- Job: keep the spindle of a strap buckle from sliding out endways, and hold a lever plate on it. One pin at each end, 400,000 a year.
- The spindle is two half-round bars, 24 mm across the pair with a 6 mm gap between. A 4 mm hole runs through both, square to the gap, centred 38.4 mm from the buckle's mid-plane.
- The outer face of the lever plate is 36.6 mm from mid-plane. The plate swings against the pin, which should leave it a little play.
- Sliding catches sweep past 19.8 mm from the spindle axis, so the pin must stay inside that radius.
- Only small side loads reach it. It is fitted last, by hand, and need never come out.
- Weather: rain and road salt.

With only side loads to carry, a piece of soft steel wire does the job, and it can be closed by bending at the bench. A split pin or a threaded one would be dearer and gain nothing here.

The wire is 3 mm, so it drops easily into the 4 mm hole, and its side stands 0.3 mm off the lever plate. The straight shank is 21.6 mm long. The bends therefore start just inside the crowns of the bars, where the loose hole leaves room for them.

One end is bent on the wire former and the other after fitting. Both turn through 110 degrees, past square, at a centre-line radius of 3 mm, one wire diameter, which S235 takes without cracking. The two 5 mm legs point opposite ways. Everything stays within about 16 mm of the axis, clear of the catches. The finish is zinc.

The part in FreeCAD (millimetres):

```python
"""Retaining pin. The second end is bent over after fitting."""

import math

import FreeCAD as App
import Part
from FreeCAD import Vector

PIN_D = 3
PIN_BEND_R = 3
PIN_BEND = 110
PIN_SHANK = 21.6
PIN_LEG = 5


def bend_point(angle):
    a = math.radians(angle)
    return Vector(
        PIN_BEND_R * (1 - math.cos(a)),
        PIN_SHANK / 2 + PIN_BEND_R * math.sin(a),
        0,
    )


def opposite(point):
    return Vector(-point.x, -point.y, 0)


leg_dir = Vector(math.sin(math.radians(PIN_BEND)), math.cos(math.radians(PIN_BEND)), 0)
bend_start = bend_point(0)
bend_mid = bend_point(PIN_BEND / 2)
bend_end = bend_point(PIN_BEND)
tip = bend_end + leg_dir * PIN_LEG

path = Part.Wire([
    Part.LineSegment(opposite(tip), opposite(bend_end)).toShape(),
    Part.Arc(opposite(bend_end), opposite(bend_mid), opposite(bend_start)).toShape(),
    Part.LineSegment(opposite(bend_start), bend_start).toShape(),
    Part.Arc(bend_start, bend_mid, bend_end).toShape(),
    Part.LineSegment(bend_end, tip).toShape(),
])

profile = Part.Wire([Part.Circle(opposite(tip), leg_dir, PIN_D / 2).toShape()])

result = path.makePipeShell([profile], True, False)
Part.show(result)
```
